Two polished stainless beads squeeze this seal between them in a gas port. Each bead stands 0.4 mm proud on a 14.5 mm circle and is 1.4 mm wide at its base, and the gas bores behind are 10.2 mm. The seal lies in the plain 20.4 mm bore of a nut, which must centre it. Measured from the tip of the fixed bead, that bore runs 1.2 mm forward before the thread starts. Past finger-tight the nut turns another eighth, on a 1.814 mm pitch, with 16 to 30 kN. The beads are hard steel, get reused and must not be marked. Helium leakage has to stay below 5 × 10⁻⁹ mbar·l/s, with ultra-clean gas at 10 bar and up to 50 °C. A new seal is fitted at every remake. Purifier production alone takes 4,000 a year.

The seal has to give way while the beads stay unmarked, so it must be much softer than hard stainless steel and add nothing to the gas. Annealed nickel 200 does both. A plain washer can be pierced and blanked from strip in one stroke, which suits a part that is thrown away at each remake.

The outside is 19.8 mm, so the nut centres it with 0.3 mm all round. The 11.2 mm bore stays 0.5 mm back from the gas bore, yet leaves almost 1 mm of metal inside the bead's inner edge.

At 0.8 mm thick it stays within the nut's plain bore. The last eighth of a turn advances the nut 0.23 mm, and each bead sinks about 0.09 mm, leaving roughly 0.6 mm of nickel between them. Both faces are smooth to Ra 0.13 µm, since a scratch across the bead's path would leak.

The model, in OpenSCAD:

```openscad
// Gasket.

$fn = 96;

gasket_d = 19.8;
gasket_bore = 11.2;
gasket_t = 0.8;
eps = 0.01;

difference() {
    cylinder(d = gasket_d, h = gasket_t);
    translate([0, 0, -eps])
        cylinder(d = gasket_bore, h = gasket_t + 2 * eps);
}
```
